One fastener has to make two joints at the motor end of a linear axis: it fixes a housing to the axis, and a motor adapter is then screwed to it. Lengths are from the shoulder in the housing on which it bears.

- Below the shoulder: a 4.5 mm hole through 28 mm of housing, then an M4 thread, 10 deep, in aluminium.
- Above the shoulder: a 7.5 mm counterbore. The adapter's face lies 15.5 mm up.
- The adapter's M4 screw comes from above on the same axis and needs at least 6 mm of thread.
- It is tightened from above with a hexagon key.
- Four share a motor torque of 1 N m at a radius of about 25 mm, so 10 N each across the axis, besides the clamping force.
- Indoor air, protected against rust.
- 6,000 a year.

The screw is an M4 with a head long enough to hold a second M4 thread. The shank is 36 mm, so 8 mm engages in the aluminium, two diameters. The head is 7 mm across and 15 long and ends 0.5 mm below the adapter's face, so it never holds the adapter off.

The hexagon socket is 4.05 mm across flats and 3 deep. An M4 screw passes through it to the thread underneath, which is 7 mm long. The wall round that thread is 1.5 mm.

C10C is cold headed. The head holds as much metal as 42 mm of 4 mm wire, too much to upset in one piece, so the blank starts thicker and the shank is extruded down. The outer thread is rolled, the head drilled and tapped, and the screw zinc plated.

The part in CadQuery (millimetres):

```python
"""Housing screw. An M4 screw with an M4 thread in its head, whose underside lies at z = 0."""

import math
import cadquery as cq

PITCH = {3: 0.5, 4: 0.7, 5: 0.8}
SEAT_LEAD_IN = 0.3
HOUSING_L = 43.5
HOUSING_GRIP = 28
HOUSING_SCREW_L = 36
HOUSING_HEAD_D, HOUSING_HEAD_L = 7, HOUSING_L - HOUSING_GRIP - 0.5  # the housing screws' long heads
HOUSING_SOCKET, HOUSING_SOCKET_L, MOTOR_THREAD_L = 4.05, 3, 7  # for a key of 4; under it the M4 thread for the motor flange


def revolved(*points):
    """A solid about z from its half section (radius, z)."""
    return cq.Workplane("XZ").polyline(points).close().revolve(360, (0, 0, 0), (0, 1, 0))


def point_length(d):
    return d / 2 / math.tan(math.radians(59))


def core_depth(m, thread_l):
    return thread_l + 2.5 * PITCH[m]


def tapped(m, thread_l):
    """A blind tapped hole from z = 0 down."""
    core, depth = m - PITCH[m], core_depth(m, thread_l)
    return revolved((0, 0), (m / 2, 0), (m / 2, -thread_l), (core / 2, -thread_l), (core / 2, -depth), (0, -depth - point_length(core)))


def shank(m, length):
    return [(0, -length), (0.38 * m, -length), (m / 2, 0.12 * m - length), (m / 2, 0)]


r, floor = HOUSING_HEAD_D / 2, HOUSING_HEAD_L - HOUSING_SOCKET_L
socket = (
    cq.Workplane("XY", origin=(0, 0, floor))
    .polygon(6, HOUSING_SOCKET / math.cos(math.radians(30)))
    .extrude(HOUSING_SOCKET_L)
)
screw = (
    revolved(*shank(4, HOUSING_SCREW_L), (r, 0), (r, HOUSING_HEAD_L - SEAT_LEAD_IN), (r - SEAT_LEAD_IN, HOUSING_HEAD_L), (0, HOUSING_HEAD_L))
    .cut(socket)
    .cut(tapped(4, MOTOR_THREAD_L).translate((0, 0, floor)))
)

result = screw
```
